Needed: a seal behind the removable end walls of a drone's electronics bay, so that spray and powder can't pass the gaps round each wall. Datum: middle of the wall's back face at the lower plate; x across, z up, depth inwards.

- Flat plates at z = 0 and z = 120.
- Side brackets 142.9 mm apart at the wall's back, each closing in by 0.58 mm per mm of depth.
- Wall: 141.9 × 119.5 mm, flat plastic, taken off now and then for service.
- Two blocks hold the wall's foot at x = ±35, each 16 mm wide. Each has a rebate against the wall, 5 mm deep and 6 mm high from the lower plate.
- Keep clear: a filter of 70 × 54 mm centred at z = 72.5, and nuts 16 mm across at x = ±46, z = 72.5.

Two per aircraft, 200 a year.

The wall has play at its edges, so the seal has to press on the plates and brackets rather than on the wall's rim. It is a one-piece frame of soft closed-cell foam, self-adhesive on the wall's back, and it comes away with the wall. Cut whole by laser, it has no joints at the corners.

The frame is 123 mm high between plates 120 mm apart, so its 6 mm strips are squeezed by 1.5 mm at top and bottom. It is 141.7 mm wide. That slips between the brackets at the wall, and because they close in, its rear edges press into them by up to 1.7 mm.

At 4 mm thick, with the lower strip squeezed to 4.5 mm, it runs through the blocks' rebates without a break. The opening, 129.7 × 111 mm, clears the filter and nuts.

The model, in FreeCAD:

```python
"""End seal. x runs across, y up from the lower plate and z out of the bay; the face at z = 4 sticks to the wall's back."""

import math
import FreeCAD as App
import Part
from FreeCAD import Vector

ARMS = 6
FACE_R = (190, 237)  # centre to the face that carries an arm
FACE_W = 104
WALL_H = 120
PANEL_T, PANEL_INSET = 2, 1.5
SEAL_T, SEAL_W, SEAL_SQUEEZE = 4, 6, 1.5
ARM_Z = 473


def by_arm(pair, k):
    return pair[k % 3 != 0]


AZIMUTHS = [App.Placement(Vector(), App.Rotation(Vector(0, 0, 1), 360 / ARMS * k)) for k in range(ARMS)]
FACES = [azimuth * App.Placement(Vector(by_arm(FACE_R, k), 0, ARM_Z), App.Rotation())
         for k, azimuth in enumerate(AZIMUTHS)]


def seal_width(k):
    """Width of the seal of the panel between bracket k and the next."""
    faces = FACES[k], FACES[(k + 1) % ARMS]
    a, b = faces[0].multVec(Vector(0, FACE_W / 2, 0)), faces[1].multVec(Vector(0, -FACE_W / 2, 0))
    way, back = b - a, PANEL_INSET + PANEL_T + SEAL_T
    flanks = [way.getAngle(face.Rotation.multVec(Vector(0, 1, 0))) for face in faces]  # they close in behind the panel
    trims = [(back * math.sin(flank) - SEAL_SQUEEZE) / math.cos(flank) for flank in flanks]
    return round(way.Length - sum(trims), 1)


NOSE_PANEL = 4
width = seal_width(NOSE_PANEL)

outer = Part.makeBox(width, WALL_H + 2 * SEAL_SQUEEZE, SEAL_T, Vector(-width / 2, -SEAL_SQUEEZE, 0))
inner = Part.makeBox(width - 2 * SEAL_W, WALL_H + 2 * (SEAL_SQUEEZE - SEAL_W), SEAL_T,
                     Vector(SEAL_W - width / 2, SEAL_W - SEAL_SQUEEZE, 0))
frame = outer.cut(inner)

result = frame
Part.show(result)
```
